The plastic handle of a truck's steering arm has a closed grip on each side, and people haul on it. Something inside each grip must carry that pull to the arm. The arm is welded steel; its side face lies 40 mm from the middle. Measured from the middle and up from the arm's pivot, the grip's centreline runs from 128, 268 through 169, 299 to 175, 375, then level inward. The shells leave a channel along it, 20.4 mm fore and aft and 23.7 mm across, and a thumb lever reaches out to 65 mm at the top. A boss for one of the shells' screws, 12 mm across, stands in the channel at 78, 375. The worst pull is 500 N fore or aft, with the hand 130 mm out and 375 up. Each truck has two, so 400 a year.

A bent steel tube can follow the grip's line inside the shells and be welded straight to the arm. It starts on the arm's face 235 mm up, runs outward, joins the grip's own line and ends 88 mm from the middle, 4 mm short of the screw boss and well clear of the thumb lever.

The weld sees the most. The hand is 90 mm outward of it and 140 above, so 500 N gives 45 N·m of bending and 70 N·m of twist. A tube of 18 x 3 mm carries both at about 164 MPa combined, and mild steel yields at 235. In the channel it has 1.2 mm of room to front and back, and nearly 3 mm at each side. To front and back it needs that much: a tube welded on at one end and reaching 135 mm out from the arm is held only to about 1 mm, and paint takes some of the room too. A tube of 20 x 2.5 mm would carry the same pull at about 140 MPa, but it would have only 0.2 mm there, and the shells would foul it.

All three bends lie in one plane and share a 30 mm radius, so one bending tool makes the part. Turned over, the same piece fits the other side.

The model, in build123d:

```python
"""Grip core. The right-hand one; the left is the same, turned over. The shells close round it."""

from build123d import *

ARM_HALF = 40
GRIP_UP = 375
GRIP_X = 169
GRIP_BEND, GRIP_CORNERS = 30, [(GRIP_X + 6, GRIP_UP), (GRIP_X, 299), (128, 268)]
CORE_D, CORE_WALL, CORE_UP, CORE_END = 18, 3, 235, 88  # a steel tube from the arm through each grip carries the hand's load
X = Vector(1, 0, 0)
Y = Vector(0, 1, 0)
CUT = Mode.SUBTRACT


def core_corners():
    """From the arm's cheek along the grip's own line."""
    top, outer, (x, up) = GRIP_CORNERS
    return [(ARM_HALF, CORE_UP), (x - (up - CORE_UP) * (outer[0] - x) / (outer[1] - up), CORE_UP), outer, top, (CORE_END, GRIP_UP)]


with BuildPart() as core:
    with BuildLine() as path:
        FilletPolyline(*core_corners(), radius=GRIP_BEND)
    with BuildSketch(Plane((ARM_HALF, CORE_UP, 0), Y, X)) as section:
        Circle(CORE_D / 2)
        Circle(CORE_D / 2 - CORE_WALL, mode=CUT)
    sweep(section.sketch, path.line)

result = core.part
```
